Please design the fixed internal gear of a planetary output stage, 1,500 a year. z = 0 is the shoulder of the ductile iron housing that it rests on.

Three planets run inside it, their centres 14.7 mm from the axis: module 0.7, 29 teeth, shift -0.057, 20 degree spur teeth, 21.56 mm over the tips, z = 3 to 19. The ring needs 72 teeth and 0.022 mm of play in each mesh. The planets enter from the rear during assembly.

The housing's bore is 55 mm, and the next part begins at z = 20.2. Three 2.5 mm dowels stand 2 mm out of the shoulder on a 52.3 mm circle, at 90, 210 and 330 degrees. The ring must pass 73 N m into the housing at peak, in both directions, without shifting. It runs in oil.

73 N m in both directions rules out a ring with play, so friction should carry the load and the dowels only overloads. The outside is 55.08 mm for a shrink fit. I estimate at least 118 N m of grip, still to be tested. The fit also closes the teeth by about 0.055 mm in diameter. Cut to their final size, they would keep only about 0.006 mm of the 0.022 mm of play, so the whole tooth form is drawn and broached 0.055 mm larger in diameter, and the fit closes it to size.

The ring is turned from quenched and tempered 42CrMo4 tube, and straight teeth allow a broach to cut all 72 in one pull. Only about 1.9 mm of wall stands behind the tooth gaps, and quenching would distort that. The teeth are nitrided instead, and the outside is ground afterwards.

The first 2.5 mm is a plain foot with a 51.5 mm bore, wider than the tooth gaps. It holds three notches, 2.55 mm wide and 2.2 mm deep, which clear the dowels without cutting into a tooth. A 0.5 mm chamfer at the rear of the teeth guides the planets in, and another on the front of the outside leads the ring into its bore.

The part in CadQuery (millimetres):

```python
"""Output ring gear."""

import math
import cadquery as cq

LEAD = 0.5  # lead-in chamfers
EDGE = 0.3  # broken edges
OUT_RING_PRESS = 0.08
OUT_RING_SHRINK = 0.055  # the fit closes the teeth by so much in diameter, and the broach cuts them so much wider
PRESSURE_ANGLE = 20
RING_ADDENDUM = 0.75
OUT_MODULE, OUT_SUN_TEETH, OUT_PLANET_TEETH, OUT_RING_TEETH, OUT_SHIFT, OUT_ORBIT = 0.7, 12, 29, 72, 0.6, 14.7
OUT_THINNING = 0.011
OUT_RING_D = 55
RING_PIN_CIRCLE = 52.3
RING_PIN_ANGLES = (90, 210, 330)
RING_FOOT_D, RING_FOOT_L, RING_NOTCH = 51.5, 2.5, (2.55, 2.2)
OUT_RING_L = 20


def tan(degrees):
    return math.tan(math.radians(degrees))


def polar(radius, degrees):
    return radius * math.cos(math.radians(degrees)), radius * math.sin(math.radians(degrees))


class Wheel:  # a ring is given as the wheel that would fill it
    def __init__(self, module, teeth, shift, thinning, root, tip):
        self.module, self.teeth, self.shift = module, teeth, shift
        self.thinning, self.root, self.tip = thinning, root, tip


def involute(cosine):
    return math.tan(math.acos(cosine)) - math.acos(cosine)


def stage_wheels(module, sun_teeth, planet_teeth, ring_teeth, sun_shift, orbit, thinning):
    """Sun, planet and ring, shifted so that both meshes close at the planets' orbit."""
    cosine = math.cos(math.radians(PRESSURE_ANGLE))

    def shifts(teeth):
        return teeth * (involute(cosine * module * teeth / 2 / orbit) - involute(cosine)) / 2 / tan(PRESSURE_ANGLE)

    planet_shift = shifts(sun_teeth + planet_teeth) - sun_shift
    sun_root, planet_root = module * (sun_teeth / 2 + sun_shift - 1.25), module * (planet_teeth / 2 + planet_shift - 1.25)
    sun_tip, planet_tip = orbit - planet_root - module / 4, orbit - sun_root - module / 4
    return (Wheel(module, sun_teeth, sun_shift, thinning, sun_root, sun_tip), Wheel(module, planet_teeth, planet_shift, thinning, planet_root, planet_tip),
            Wheel(module, ring_teeth, planet_shift + shifts(ring_teeth - planet_teeth), -thinning, orbit + planet_root + module * (1.25 - RING_ADDENDUM), orbit + planet_tip + module / 4))


OUT_SUN, OUT_PLANET, OUT_RING = stage_wheels(OUT_MODULE, OUT_SUN_TEETH, OUT_PLANET_TEETH, OUT_RING_TEETH, OUT_SHIFT, OUT_ORBIT, OUT_THINNING)
# The ring as broached, before the fit closes it: the flanks grow with the module
BROACHED_RING = Wheel(OUT_RING.module * (1 + OUT_RING_SHRINK / (OUT_RING.root + OUT_RING.tip)),
                      OUT_RING.teeth, OUT_RING.shift, OUT_RING.thinning,
                      OUT_RING.root + OUT_RING_SHRINK / 2, OUT_RING.tip + OUT_RING_SHRINK / 2)


def flank_points(wheel, root):
    """(radius, angle from the tooth's middle) at the root, middle and tip of an involute flank."""
    pitch = wheel.module * wheel.teeth / 2
    base = pitch * math.cos(math.radians(PRESSURE_ANGLE))
    half = (wheel.module * (math.pi / 2 + 2 * wheel.shift * tan(PRESSURE_ANGLE)) - wheel.thinning) / (2 * pitch)
    radii = (root, (root + wheel.tip) / 2, wheel.tip)
    return [(r, math.degrees(half + involute(base / pitch) - involute(base / r))) for r in radii]


def toothed(wheel, root):
    """A wheel's outline from the given root radius, with a tooth on +x; a flank is an arc."""
    flank, step = flank_points(wheel, root), 360 / wheel.teeth
    outline = cq.Workplane("XY").moveTo(*polar(root, -flank[0][1]))
    for k in range(wheel.teeth):
        rise, fall = ([polar(r, k * step + side * a) for r, a in flank] for side in (-1, 1))
        outline = (
            outline.threePointArc(rise[1], rise[2])
            .threePointArc(polar(wheel.tip, k * step), fall[2])
            .threePointArc(fall[1], fall[0])
            .threePointArc(polar(root, (k + 0.5) * step), polar(root, (k + 1) * step - flank[0][1]))
        )
    return outline.close()


# The teeth are chamfered at the rear, where the planets come in
ring = (
    cq.Workplane("XY")
    .circle((OUT_RING_D + OUT_RING_PRESS) / 2)
    .circle(BROACHED_RING.root)
    .extrude(OUT_RING_L)
    .faces("<Z").edges(cq.selectors.RadiusNthSelector(-1)).chamfer(LEAD)
    .faces(">Z").edges(cq.selectors.RadiusNthSelector(0)).chamfer(LEAD)
    .faces(">Z").edges(cq.selectors.RadiusNthSelector(-1)).chamfer(EDGE)
)
foot = cq.Workplane("XY").circle(RING_FOOT_D / 2).extrude(RING_FOOT_L)
teeth = toothed(BROACHED_RING, BROACHED_RING.root - 0.01).extrude(OUT_RING_L)
notches = (
    cq.Workplane("XY")
    .polarArray(RING_PIN_CIRCLE / 2, RING_PIN_ANGLES[0], 360, len(RING_PIN_ANGLES))
    .rect(2 * RING_NOTCH[0], RING_NOTCH[0])
    .extrude(RING_NOTCH[1])
)

result = ring.cut(foot).cut(teeth).cut(notches)
```
